This frame carries four ducted thrusters, two lamps and the rod ends at the bow of an underwater vehicle. Datum: the hull's axis, x forward; all positions mirror in y and z.

- Hull: M3 threads at (114, 26, 60.5).
- Ducts: 63 mm outside, mouth centre (142, 80, 53), toed in 29 degrees, tilted outward 32. Their ears meet it at (114, 115, 67.5), (112, 47, 54) and (145, 108.5, 10), with screws along x.
- Rods: 8 mm, ending at (132, 127, 51), each held by an M3 screw from the side at x = 127.5.
- Lamps: 25 mm across at y = 69, front face at x = 155, pushed in from behind; clamp screws at x = 138, y = 85 and 93.
- Nose, to be covered: 120 mm across at x = 116, 66 at 163; then the camera's bezel, 65.2 mm, to x = 169.

Thrust is 25 N a duct, knocks 250 N. Sea water and sun. Stay within 300 x 190 mm. 1,500 a year.

Four slanted seats, a dozen ear bosses, rod sockets and lamp pockets in one piece call for a moulding; at 1,500 a year the tool pays. PC-ABS takes knocks, but sun makes the plain grade brittle. Order a UV-stabilised grade, coloured through; it needs no paint.

The shape is a shell with 3 mm walls, open to the rear. Two lobes a side lean back round the ducts, and a dome covers the nose with a 66 mm opening for the bezel. Ribs stiffen the lobes; where they meet the skin they are about 1.4 to 2 mm thick, less than the wall, to keep sink marks small.

The mould opens along x, so the ear bosses, lamp pockets and hull screws all point that way. The duct seats can't. Each is formed by a slide along the duct's own axis and widens half a degree to release it. Side slides form the rod screws' holes.

The ear bosses are 7 mm across, with 2.4 mm pilots for thread-forming screws. The rods enter 9 mm deep. The outline is about 270 x 165 mm.

The part in CadQuery (millimetres):

```python
"""Front frame."""

import math
import cadquery as cq

DRAFT = 1
M3_CLEAR = 3.4
PILOT = 2.4  # for 2.9 mm thread-forming screws
FRAME_WALL, FRAME_LIP, FRAME_EDGE = 3, 7.5, 2
FRAME_OUTLINE = [(0, 72), (15, 70.5), (29, 66), (42, 62), (53, 66), (63, 74), (77, 80.5), (93, 82.5), (111, 78.5),
                 (127, 67), (135, 49), (131, 29), (120, 15), (112, 6), (110, 0)]
FRAME_BACK, FRAME_FRONT = 95, 180
LOBE_X, LOBE_Y, LOBE_Z, LOBE_LEAN, LOBE_SPLAY, LOBE_CROWN = 139, 90, 46, 0.58, 0.13, 210
CREST_X, CREST_SWEEP, CREST_ROUND = 163, 450, 37
FLANGE_X, FLANGE_SPAN = 123, 30
DOME_X, DOME_RISE, DOME_R, DOME_FULLNESS = 175, 56, 60.5, 3.6
FRAME_RIBS, FRAME_RIB = (-40, -18, 65, 86, 108, 130), 1.1  # degrees round each lobe
CAMERA_OPENING = 66
LUG_Y, LUG_Z, LUG_SEAT = 26, 60.5, 120
VENT_Y, VENT_R, VENT_TIP, VENT_FLANK = 103, 6, 1.2, 9
THRUSTER_MOUTH, TOE, TILT = (142, 80, 53), 29, 32
DUCT_R = 31.5
DUCT_LENGTH = 37
DUCT_PLAY = 0.25
DUCT_EARS = [(114, 115, 67.5), (112, 47, 54), (145, 108.5, 10)]  # where they meet the frame's bosses
EAR_BOSS = 7
EAR_PILOT = 9.6
ROD_D = 8
ROD_Z = 51
ROD_END_X = 132
ROD_END_Y = 127
ROD_SOCKET = 9
ROD_SCREW_X = 127.5
ROD_SCREW_SEAT = 133
HULL_FRONT = 114
LAMP_X, LAMP_Y, LAMP_R, LAMP_LENGTH, LAMP_OPENING = 138, 69, 12.5, 17, 23
LAMP_SHOULDER = 5.5
LAMP_SCREWS_Y = (85, 93)
SLOPE = math.tan(math.radians(DRAFT))


def group(solids):
    """Several solids on one stack."""
    return cq.Workplane().newObject(solids)


def flare(outline, length, draft=DRAFT):
    """A prism along X that widens from its outline by the draft."""
    foot = outline.val()
    mouth = foot.offset2D(length * math.tan(math.radians(draft)), "intersection")[0]
    return cq.Solid.makeLoft([foot, mouth.moved(cq.Location((length, 0, 0)))])


def pin(radius, start, way, length, draft=DRAFT):
    """A drafted round boss or core pin that narrows along its way; a negative draft widens it."""
    return cq.Solid.makeCone(radius, radius - length * math.tan(math.radians(draft)), length, cq.Vector(start), cq.Vector(way))


def bore(diameter, start, way, length):
    return cq.Solid.makeCylinder(diameter / 2, length, cq.Vector(start), cq.Vector(way))


def polar(radius, degrees):
    return cq.Vector(radius * math.cos(math.radians(degrees)), radius * math.sin(math.radians(degrees)), 0)


def blend(a, b, width):
    """The higher of two faces, with the crease between them rounded."""
    return (a + b + math.hypot(a - b, width)) / 2


def wing_face(y, z):
    """How far out a frame's face stands: a swept crest, the lobes that lean back from it, and the flange over the hull."""
    crest = CREST_X - y ** 2 / (2 * CREST_SWEEP) - z ** 2 / (2 * CREST_ROUND)
    across, up = abs(y) - LOBE_Y, math.hypot(z, 8) - LOBE_Z
    lobe = LOBE_X - LOBE_LEAN * up + LOBE_SPLAY * across - (across ** 2 + up ** 2) / (2 * LOBE_CROWN)
    return blend(blend(crest, lobe, 4), FLANGE_X - (y / FLANGE_SPAN) ** 4, 3)


def nose_face(y, z):
    """The same with the dome over the nose cap."""
    return blend(wing_face(y, z), DOME_X - DOME_RISE * (math.hypot(y, z) / DOME_R) ** DOME_FULLNESS, 6)


def under(face, y, z, wall):
    """The x at which a wall of even thickness ends under a face."""
    rings = [(wall * math.sin(math.radians(a)), wall * math.cos(math.radians(a))) for a in range(0, 90, 10)]
    fall = cq.Vector(face(y - 1, z) - face(y + 1, z) + 1e-9, face(y, z - 1) - face(y, z + 1), 0).normalized()
    return min(face(y + fall.x * aside, z + fall.y * aside) - deep for aside, deep in rings)


def behind(face, wall=0, back=0):
    """All that lies behind a face in one quarter, lofted through upright sections."""
    sections = []
    for y in range(-12, 145, 4):
        crown = [cq.Vector(under(face, y, z, wall) - back, y, z) for z in range(-12, 93, 4)]
        foot = [crown[-1], cq.Vector(FRAME_BACK - 25, y, crown[-1].z), cq.Vector(FRAME_BACK - 25, y, crown[0].z), crown[0]]
        spline = cq.Edge.makeSpline(crown, parameters=[float(k) for k in range(len(crown))])
        sections.append(cq.Wire.assembleEdges([spline, *cq.Wire.makePolygon(foot).Edges()]))
    return cq.Solid.makeLoft(sections)


def within_rim(inset=0):
    """One quarter of the butterfly outline, drafted along X, reaching a little past both middle planes."""
    (y1, z1), (y2, z2) = FRAME_OUTLINE[1], FRAME_OUTLINE[-2]
    rim = cq.Edge.makeSpline([cq.Vector(0, y, z) for y, z in [(-y1, z1), *FRAME_OUTLINE, (y2, -z2)]])
    sections = []
    for x in (FRAME_BACK, FRAME_FRONT):
        depth = inset + (x - FRAME_BACK) * SLOPE
        line = [rim.positionAt(k / 48) + rim.tangentAt(k / 48).cross(cq.Vector(depth, 0, 0)) + cq.Vector(x, 0, 0)
                for k in range(2, 49)]
        corner = cq.Wire.makePolygon([line[-1], cq.Vector(x, -8, -8), line[0]])
        spline = cq.Edge.makeSpline(line, parameters=[float(k) for k in range(len(line))])
        sections.append(cq.Wire.assembleEdges([spline, *corner.Edges()]))
    return cq.Solid.makeLoft(sections, True)


def duct_seat():
    """The slanted opening for a duct."""
    toe, tilt = math.radians(TOE), math.radians(TILT)
    axis = cq.Vector(math.cos(tilt) * math.cos(toe), -math.cos(tilt) * math.sin(toe), math.sin(tilt))
    return pin(DUCT_R + DUCT_PLAY / 2, cq.Vector(THRUSTER_MOUTH) - axis * (DUCT_LENGTH + 1), axis, 150, -0.5)


def rod_screw_hole():
    """The spot-faced hole in the rim for a rod's screw, formed by a side slide."""
    seat = (ROD_SCREW_X, ROD_SCREW_SEAT, ROD_Z)
    return [bore(M3_CLEAR, seat, (0, -1, 0), 3), pin(3.1, seat, (0, 1, 0), 30, -DRAFT)]


def vent():
    """The three-pointed opening at the frame's waist."""
    tips = [polar(VENT_R, angle) + polar(side * VENT_TIP / 2, angle + 90) for angle in (60, 180, 300) for side in (-1, 1)]
    outline = cq.Workplane("YZ", origin=(wing_face(VENT_Y, 0) - FRAME_LIP, VENT_Y, 0)).moveTo(tips[-1].x, tips[-1].y)
    for start, end in zip(tips[::2], tips[1::2]):
        outline = outline.radiusArc((start.x, start.y), VENT_FLANK).lineTo(end.x, end.y)
    return flare(outline.close(), 2 * FRAME_LIP)


def frame_bosses():
    """The bosses for the ducts' ears and the rod's end."""
    socket = (cq.Workplane("YZ", origin=(ROD_END_X - ROD_SOCKET, ROD_END_Y + 6, ROD_Z))
              .slot2D(12 + ROD_D + 3.4, ROD_D + 3.4))
    return [*(pin(EAR_BOSS / 2, ear, (1, 0, 0), 30, -DRAFT) for ear in DUCT_EARS), flare(socket, 20)]


def frame_shell(face, bosses):
    """One quarter of a frame: the skin with its lip and ribs, and bosses inside."""
    lobe = cq.Workplane("YZ", origin=(FRAME_BACK + 2, LOBE_Y, LOBE_Z))
    ribs = [flare(lobe.transformed(rotate=(0, 0, angle)).center(38, 0).rect(32, FRAME_RIB), 60, 0.5)
            for angle in FRAME_RIBS]
    hollow = (
        cq.Workplane(obj=within_rim(FRAME_WALL))
        .intersect(behind(face, FRAME_WALL))
        .cut(group(ribs))
        .union(behind(wing_face, back=FRAME_LIP))
        .cut(group(bosses))
    )
    return (
        cq.Workplane(obj=within_rim())
        .intersect(behind(face))
        .cut(hollow)
        .edges(cq.selectors.LengthNthSelector(-1))
        .fillet(FRAME_EDGE)
        .cut(group([pin(PILOT / 2, ear, (1, 0, 0), EAR_PILOT, 0.5) for ear in DUCT_EARS]))
        .cut(pin(ROD_D / 2 + 0.05, (ROD_END_X + 0.3, ROD_END_Y, ROD_Z), (-1, 0, 0), ROD_SOCKET + 1, -0.5))
        .cut(vent())
    )


def whole(quarter):
    """A quarter trimmed at the two middle planes and mirrored in them."""
    trimmed = quarter.intersect(cq.Workplane().box(300, 300, 300, centered=False))
    skin = [face for face in trimmed.faces().vals()
            if face.geomType() != "PLANE" or min(face.Center().y, face.Center().z) >= 0.001]
    for middle in ("XZ", "XY"):
        skin += [face.mirror(middle) for face in skin]
    return cq.Workplane(obj=cq.Solid.makeSolid(cq.Shell.makeShell(skin)))


def front_quarter():
    lamp_foot = (LAMP_X + LAMP_SHOULDER, LAMP_Y, 0)
    clamp_feet = [(LAMP_X, y, 0) for y in LAMP_SCREWS_Y]
    bosses = [*frame_bosses(), pin(4.6, (HULL_FRONT, LUG_Y, LUG_Z), (1, 0, 0), 20, -DRAFT),
              pin(LAMP_R + 1.8, lamp_foot, (1, 0, 0), 20, -DRAFT), *(pin(2.9, foot, (1, 0, 0), 25, -0.5) for foot in clamp_feet)]
    return (
        frame_shell(nose_face, bosses)
        .cut(pin(CAMERA_OPENING / 2, (CREST_X - 5, 0, 0), (1, 0, 0), 25, -DRAFT))
        .cut(pin(LAMP_R + 0.3, lamp_foot, (1, 0, 0), LAMP_LENGTH - LAMP_SHOULDER))
        .cut(pin(LAMP_OPENING / 2 - 1, (LAMP_X + LAMP_LENGTH, LAMP_Y, 0), (1, 0, 0), 10, -20))
        .cut(group([pin(PILOT / 2, foot, (1, 0, 0), 9, 0.5) for foot in clamp_feet]))
        .cut(bore(M3_CLEAR, (HULL_FRONT - 1, LUG_Y, LUG_Z), (1, 0, 0), 20))
        .cut(pin(3, (LUG_SEAT, LUG_Y, LUG_Z), (1, 0, 0), 20, -DRAFT))
    )


quarter = front_quarter().cut(group([duct_seat(), *rod_screw_hole()]))

result = whole(quarter)
```
